Our mast is a tube built up from a slotted steel strip that is pinned together by a toothed helix inside it. This is the middle length of that helix; 30 a year.

From the column's axis: the strip is 0.4 mm thick, wound at 41 mm mean radius and 28 mm pitch, and laps so that each tooth passes two layers. Its slots are 5.8 × 1.4 mm over their round ends, twelve a turn. A rotor drives the helix from inside through a groove 2 mm wide, whose bottom lies at a radius of 34.6 mm. Outside, the teeth slide in grooves that end at 43.4 mm.

The piece covers 16 turns and 210°. Both ends are welded to further lengths, with the nearest slot 15° away. Lowered, the helix must lie flat as a stack, thousands of times, between radii of 33.5 and 45. Peak lifting force is 400 N. Greased, with some rain.

It must spring from a 28 mm pitch to a flat stack and back, so it is 301 spring steel: flat wire, 8 × 1.2 mm, coiled on edge and then toothed. Flattening twists the wire; the shear is about 73,000 × 1.2 × 26.8 / (2π × 39²) = 246 MPa, which spring temper bears. At 1.2 mm the 16.6 turns also stack in only 20 mm.

The wire runs from 35 to 43 mm radius, inside the rotor's groove and the outer grooves. The teeth begin at 40.4. They are 4 mm wide up to 41.6, past both layers of strip, then taper to about 2.4 mm at the tip. With the wire's 0.5 mm rounded edges, that leads each tooth into its slot.

There are 199 teeth at 30°, the first and last 15° from the ends, so the spacing carries on across the welds. The wire is about 4.1 m long.

The part in CadQuery (millimetres):

```python
"""Middle band."""

import math
import cadquery as cq

COLUMN_PITCH = 28
BAND_R, BAND_W, BAND_T, BAND_EDGE_R, TOOTH_ROOT_R, TOOTH_W = 39, 8, 1.2, 0.5, 40.4, 4
TOOTH_FLANK = [(41.6, TOOTH_W / 2), (44, 0.6)]  # radius, half width: the taper and the wire's round edge lead each tooth into its slot
BAND_TEETH = 12  # teeth a turn
TOOTH_STEP = 360 // BAND_TEETH
FIRST_TOOTH = TOOTH_STEP // 2
COLUMN_WRAP = 47 * 360 + 30
LOOSE_WRAP = 5 * 360 + 180
BAND_TURNS = 18
MIDDLE_WRAP = LOOSE_WRAP + COLUMN_WRAP - 2 * 360 * BAND_TURNS


def teeth_between(start, end):
    return [FIRST_TOOTH + TOOTH_STEP * k for k in range(math.floor((start - FIRST_TOOTH) / TOOTH_STEP) + 1, math.ceil((end - FIRST_TOOTH) / TOOTH_STEP))]


def rise(angle):
    return COLUMN_PITCH * angle / 360


def screwed(angle):
    return cq.Location((0, 0, rise(angle)), (0, 0, 1), angle)


def joined(lengths):
    """One band from lengths that meet end to end."""
    return lengths[0].fuse(*lengths[1:], glue=True, tol=0.001)


def coil(piece, count, wrap=360):
    """So many equal lengths, one after the other."""
    if count == 1:
        return piece
    half = coil(piece, count // 2, wrap)
    return joined([half, half.moved(screwed(wrap * (count // 2))), *[piece.moved(screwed(wrap * (count - 1)))] * (count % 2)])


def tooth_pattern():
    """What the broach leaves, seen along the column."""
    flank = [(BAND_R, TOOTH_W / 2), *TOOTH_FLANK]
    outline = [(r, -half) for r, half in flank] + flank[::-1]
    return (
        cq.Sketch()
        .circle(TOOTH_ROOT_R)
        .push([cq.Location((0, 0, 0), (0, 0, 1), angle) for angle in teeth_between(0, 360)])
        .polygon([*outline, outline[0]])
        .reset()
        .clean()
    )


def wire_section():
    return cq.Sketch().rect(BAND_W, BAND_T).vertices().fillet(BAND_EDGE_R).reset()


def band_length(start, wrap):
    """A length that starts a whole number of turns up the band."""
    teeth = (
        cq.Workplane("XY", origin=(0, 0, -COLUMN_PITCH))
        .placeSketch(tooth_pattern())
        .extrude(3 * COLUMN_PITCH)
    )
    band = (
        cq.Workplane("XZ", origin=(BAND_R, 0, 0))
        .placeSketch(wire_section())
        .sweep(cq.Wire.makeHelix(COLUMN_PITCH, rise(wrap), BAND_R), isFrenet=True)
        .intersect(teeth)
    )
    return band.val().moved(screwed(start))


turns, rest = divmod(MIDDLE_WRAP, 360)
lengths = [coil(band_length(0, 360), turns), band_length(360 * turns, rest)]

result = cq.Workplane(obj=joined(lengths))
```
